Please design the large wheel of a motor's first gear stage. Two gearboxes in each robot use it, so 3,000 a year.

It sits on a Ø25.02 shaft between a shim ring, which is the datum, and a Ø30 shoulder 31 mm above. A parallel key, 8 x 7 x 22 with round ends, stands in the shaft midway between them, sunk 4 mm. The motor's pinion has 17 teeth of module 1.5, 20° and no shift. It runs 81.75 mm away and reaches from 1 mm below datum to 19 mm above. The motor gives 14 N m, and 35 N m at its peak, at up to 4,700 rpm.

On another shaft, 107.5 mm away, a pinion of Ø70.4 turns beside the wheel, so mind the outside diameter. The case's floor is 3 mm below datum. Allow 0.14 mm of play in the mesh. Everything runs in oil.

The centre distance settles the teeth: 2 x 81.75 / 1.5 - 17 = 92, a ratio of 5.4. The tip circle is Ø141, which passes the neighbouring pinion with 1.8 mm to spare.

The pinion's peak force is 35 / 0.01275 = 2.7 kN. Over teeth 18 mm wide that presses the flanks together with about 1,100 MPa, more than a quenched and tempered steel bears for long, and they run at up to 6.3 m/s. The wheel is therefore 16MnCr5: hobbed, case-hardened, and ground in the bore and on the flanks. At 18 mm it lies 1 mm inside the pinion at both ends, so small errors in height do not matter.

A Ø46 hub carries the bore on to the full 31 mm, so that shim and shoulder hold the wheel and the whole key is covered. The bore is Ø25, a light press on the shaft. The broached keyway leaves 7 mm of hub above it. The key is the hub's hardest-worked spot: at peak torque its flank sees about 360 MPa.

The model, in FreeCAD:

```python
"""First wheel. The brief's datum, the face on the shim ring, lies at Z = 121; the hub points up."""

import math
import FreeCAD as App
import Part
from FreeCAD import Vector

# A spur gear with 20 degree involute teeth, each thinner by `BACKLASH`
MODULE, TEETH, BACKLASH = 1.5, 92, 0.07
PITCH = MODULE * TEETH / 2
TIP = PITCH + MODULE
ROOT = PITCH - MODULE * 1.25

FIRST_FACE = (121, 139)
FIRST_HUB = 152
HUB_DIAMETER = 46
KEY = (8, 7, 22)  # DIN 6885 key
CHAMFER = 0.5
PRESSURE_ANGLE = math.radians(20)


def involute(r):
    a = math.acos(min(PITCH * math.cos(PRESSURE_ANGLE) / r, 1))
    return math.tan(a) - a


def on_flank(r, side, tooth):
    """A point on one flank of a tooth, or on its middle line."""
    half = (math.pi / 2 - BACKLASH / MODULE) / TEETH + involute(PITCH)
    angle = 2 * math.pi * tooth / TEETH + side * (half - involute(r))
    return Vector(r * math.cos(angle), r * math.sin(angle), FIRST_FACE[0])


def tooth_outline():
    radii = [ROOT + share * (TIP - ROOT) for share in (0, 0.45, 1)]
    edges = []
    for k in range(TEETH):
        arcs = [
            [on_flank(r, -1, k) for r in radii],
            [on_flank(TIP, side, k) for side in (-1, 0, 1)],
            [on_flank(r, 1, k) for r in reversed(radii)],
            [on_flank(ROOT, 1, k), on_flank(ROOT, 0, k + 0.5), on_flank(ROOT, -1, k + 1)],
        ]
        edges += [Part.Arc(*points).toShape() for points in arcs]
    return Part.Face(Part.Wire(edges))


WHEEL_BORE = 25  # tapered roller bearing 32005
KEYWAY_TOP = WHEEL_BORE / 2 + 3.3

gear = tooth_outline().extrude(Vector(0, 0, FIRST_FACE[1] - FIRST_FACE[0]))
hub = Part.makeCylinder(HUB_DIAMETER / 2, FIRST_HUB - FIRST_FACE[1], Vector(0, 0, FIRST_FACE[1]))
bore = Part.makeCylinder(WHEEL_BORE / 2, FIRST_HUB - FIRST_FACE[0] + 2, Vector(0, 0, FIRST_FACE[0] - 1))
gear = gear.fuse(hub).cut(bore).Solids[0]

# both ends of the bore and the rim of the hub: the full circles, but for the foot of the hub
rims = [e for e in gear.Edges if len(e.Vertexes) == 1 and abs(e.CenterOfMass.z - FIRST_FACE[1]) > 0.1]
gear = gear.makeChamfer(CHAMFER, rims)

keyway = Part.makeBox(KEYWAY_TOP, KEY[0], 500, Vector(0, -KEY[0] / 2, 0))
result = gear.cut(keyway)
Part.show(result)
```
